This is the foot of a small robot arm, on a pedestal 200 mm square. Heights are from the pedestal, positions from the vertical first axis.
- Pedestal: four M8 bolts with washers on Ø165 at 45°; two 6 mm dowels at (10, ±60), 10 deep.
- First joint: its face rests at height 59.1. Its ring-shaped socket, Ø101 to Ø87, is 14.3 deep, with twelve radial M4 screws 8 above the face, every 30° from 15°. Four Ø3 dowels on Ø94, at ±30° and ±120°, reach 3.5 into the base. Cables pass inside.
- Two plates, 78 × 34, on opposite sides at x = ±73.5, centred 25 up; M3 screws at ±33, ±12. One carries the cable socket.
- Floor cover, 146 × 110 with round ends, 3.3 thick with its gasket; M3 screws at (±23, ±50) and (±62, ±23). It mustn't touch the pedestal.
- Earth screws inside and outside, and a cable tie point inside.
- 204 N m peak, tilting or turning; IP54; 300 a year.

The base is a hollow foot with openings on four sides, so I sand cast it in A356, foot upward, round one core. At 300 a year a permanent mould isn't needed. The outside flares from Ø114 under the joint to Ø180 at the floor, with a box on each side for the plates.

The foot ends flat under the boxes, at x = ±76.5. Tilting about one of these edges, 204 N m pulls the two far bolts with 204 / (2 × 0.135) = 0.76 kN each. They bear on 11 mm of metal, in pockets 16.5 wide that take an M8 washer.

On top a spigot of Ø100.94, 14 long, enters the joint with 0.06 play. Its 6.5 mm wall holds the M4 threads, and an O-ring groove near its root seals it. The vault, 124 × 92 and 38 high, leaves room to wire the socket. The floor recess is 4.2 deep, so the cover stays 0.9 clear of the pedestal. Machined seats are masked when the casting is painted.

The model, in CadQuery:

```python
"""Base."""

import math
import cadquery as cq

SHOULDER_HEIGHT = 140.1
LEAD = 0.5
PITCH = {3: 0.5, 4: 0.7}
SEAM_PLAY = 0.06
PIN_PLAY = 0.03
GLAND_DEPTH = 1.15
GLAND_W = 2
GLAND_AT = 1.2
RING_W, BAND_W = 3.5, 9
OUT = 81
# seams
SEAM_D, SPIGOT_D, SPIGOT_BORE, SPIGOT_L = 114, 101, 88, 14
SEAM_M, SEAM_COUNT = 4, 12
PIN_D, PIN_L, PIN_ANGLES = 3, 8, (30, 120, -120, -30)
SEAM_AT = RING_W + BAND_W / 2

BASE_D, BASE_RIM, BASE_TOP, BASE_DRAFT = 180, 26, SHOULDER_HEIGHT - OUT, 1.5
BASE_FLARE = ((SEAM_D, BASE_TOP), (122, 47), (144, 34), (BASE_D, BASE_RIM), (220, 22))  # diameter, height
BOLT_CIRCLE, BOLT_D, BOLT_SEAT, POCKET_W = 165, 8.5, 11, 16.5  # takes an ISO 7089 M8 washer
DOWEL_D, DOWEL_DEPTH, DOWELS = 6, 10, ((10, 60), (10, -60))
EARTH_ANGLE, EARTH_SEAT, EARTH_W, EARTH_M, EARTH_DEPTH = -103, 15, 14, 4, 8
POCKETS = ((BOLT_SEAT, POCKET_W, 45, 4), (EARTH_SEAT, EARTH_W, EARTH_ANGLE, 1))  # seat, width, first angle, count
BOX_X, BOX_W, BOX_H, BOX_EDGE, BOX_BLEND = 76.5, 88, 47, 5, 6
PLATE_W = 78
PLATE_H = 34
PLATE_R = 4
PLATE_Z = 25
PLATE_SEAT = 73.5
PLATE_HOLES, PLATE_DEPTH = [(u, v) for u in (-33, 33) for v in (-12, 12)], 7
HATCH_W, HATCH_H, HATCH_X = 54, 24, 50
VAULT_L, VAULT_W, VAULT_H = 124, 92, 38
FLOOR_L = 146
FLOOR_W = 110
FLOOR_SEAT = 4.2
FLOOR_DEPTH = 6
FLOOR_HOLES = [(u * x, v * y) for x, y in ((23, 50), (62, 23)) for u in (-1, 1) for v in (-1, 1)]
BASE_TAB_X = 50
BASE_TAB_DEPTH = 8
BOND_AT = (49, 14)


def spaced(count, start=0):
    return [start + 360 * k / count for k in range(count)]


def polar(r, angle):
    return r * math.cos(math.radians(angle)), r * math.sin(math.radians(angle))


def on_circle(d, angles):
    return [polar(d / 2, a) for a in angles]


def level(z):
    return cq.Workplane("XY", origin=(0, 0, z))


def drilled(plane, points, d, depth):
    """Cutters along the workplane's normal, or against it if the depth is negative."""
    return plane.pushPoints(points).circle(d / 2).extrude(depth)


def tapped(plane, points, m, thread, way=1):
    """Blind threads, with the tap drill's hole under them."""
    core_depth = thread + 2 * PITCH[m]
    return drilled(plane, points, m, way * thread).union(
        drilled(plane, points, m - PITCH[m], way * core_depth)
    )


def box_face(side, x):
    return cq.Workplane(cq.Plane((side * x, 0, PLATE_Z), (0, side, 0), (side, 0, 0)))


def base_outside():
    """A flared foot, blended into a box on each side."""
    lean, beyond = math.tan(math.radians(BASE_DRAFT)), BASE_D / 2 + 15
    flare = [(d / 2, z) for d, z in BASE_FLARE]
    foot = (
        cq.Workplane("YZ")
        .moveTo(*flare[0])
        .spline(flare[1:], includeCurrent=True)
        .lineTo(flare[-1][0], -1)
        .lineTo(0, -1)
        .lineTo(0, BASE_TOP)
        .close()
        .revolve(360, (0, 0, 0), (0, 1, 0))
    )
    top = BOX_W / 2 - BOX_H * lean
    box = (
        cq.Workplane("YZ", origin=(-2 * beyond, 0, 0))
        .polyline([(-BOX_W / 2, 0), (BOX_W / 2, 0), (top, BOX_H), (-top, BOX_H)])
        .close()
        .extrude(4 * beyond)
        .edges("|X and >Z")
        .fillet(BOX_EDGE)
    )

    def blended(e):
        c = e.Center()
        return BASE_RIM < c.z < BOX_H + 0.5 and 1 < abs(c.x) < BOX_X and e.geomType() != "LINE"

    body = (
        foot.union(box)
        .intersect(cq.Workplane("XY").box(2 * (BOX_X + 5), 4 * beyond, 4 * beyond))
        .edges()
        .filter(blended)
        .fillet(BOX_BLEND)
    )
    draft = (
        cq.Workplane("XZ")
        .polyline([(0, 0), (BASE_D / 2, 0), (BASE_D / 2 - lean * beyond, beyond), (0, beyond)])
        .close()
        .revolve(360, (0, 0, 0), (0, 1, 0))
    )
    return body.intersect(cq.Workplane("XY").box(2 * BOX_X, 4 * beyond, 4 * beyond)).intersect(draft)


def base_room():
    vault = (
        cq.Workplane("XY")
        .slot2D(VAULT_L, VAULT_W)
        .extrude(VAULT_H, taper=2)
        .faces(">Z")
        .edges()
        .fillet(4)
    )
    return vault.union(cq.Workplane("XY").circle(SPIGOT_BORE / 2).extrude(BASE_TOP + SPIGOT_L))


# The male half of a seam
spigot = (
    level(BASE_TOP - 1)
    .circle((SPIGOT_D - SEAM_PLAY) / 2)
    .extrude(SPIGOT_L + 1)
    .faces(">Z")
    .edges()
    .chamfer(LEAD)
)
part = base_outside().union(spigot).cut(base_room())

# The O-ring's groove, radial threads 1.5 diameters from the end, and reamed holes for the socket's dowels
part = part.cut(
    level(BASE_TOP + GLAND_AT)
    .circle((SPIGOT_D + 1) / 2)
    .circle(SPIGOT_D / 2 - GLAND_DEPTH)
    .extrude(GLAND_W)
)
seam_hole = (
    cq.Workplane("YZ", origin=(SPIGOT_BORE / 2 - 0.5, 0, BASE_TOP + SEAM_AT))
    .circle(SEAM_M / 2)
    .extrude((SPIGOT_D - SPIGOT_BORE) / 2 + 0.5)
)
for angle in spaced(SEAM_COUNT, 180 / SEAM_COUNT):
    part = part.cut(seam_hole.rotate((0, 0, 0), (0, 0, 1), angle))
pins = on_circle((SPIGOT_D + SPIGOT_BORE) / 2 - LEAD, PIN_ANGLES)
part = part.cut(drilled(level(BASE_TOP + SPIGOT_L), pins, PIN_D + PIN_PLAY, -PIN_L / 2))

for seat, width, start, count in POCKETS:
    part = part.cut(
        level(seat)
        .polarArray(BOLT_CIRCLE / 2 + width / 2, start, 360, count)
        .slot2D(2 * width, width)
        .extrude(BOX_H)
    )
part = part.cut(drilled(level(0), on_circle(BOLT_CIRCLE, spaced(4, 45)), BOLT_D, BOLT_SEAT))
part = part.cut(drilled(level(0), DOWELS, DOWEL_D, DOWEL_DEPTH))
part = part.cut(tapped(level(EARTH_SEAT), on_circle(BOLT_CIRCLE, [EARTH_ANGLE]), EARTH_M, EARTH_DEPTH, -1))

part = part.cut(cq.Workplane("XY").slot2D(FLOOR_L + 0.6, FLOOR_W + 0.6).extrude(FLOOR_SEAT))
part = part.cut(tapped(level(FLOOR_SEAT), FLOOR_HOLES, 3, FLOOR_DEPTH))
part = part.cut(tapped(level(VAULT_H), [(BASE_TAB_X, 0)], 3, BASE_TAB_DEPTH))
part = part.cut(tapped(level(VAULT_H), [BOND_AT], EARTH_M, EARTH_DEPTH + 1))

for side in (1, -1):
    plate = (
        box_face(side, PLATE_SEAT)
        .rect(PLATE_W + 0.6, PLATE_H + 0.6)
        .extrude(BOX_X - PLATE_SEAT)
        .edges("|X")
        .fillet(PLATE_R + 0.3)
    )
    hatch = (
        box_face(side, PLATE_SEAT)
        .rect(HATCH_W, HATCH_H)
        .extrude(HATCH_X - PLATE_SEAT)
        .edges("|X")
        .fillet(PLATE_R + 1)
    )
    part = part.cut(plate).cut(hatch)
    part = part.cut(tapped(box_face(side, PLATE_SEAT), PLATE_HOLES, 3, PLATE_DEPTH, -1))

result = part
```
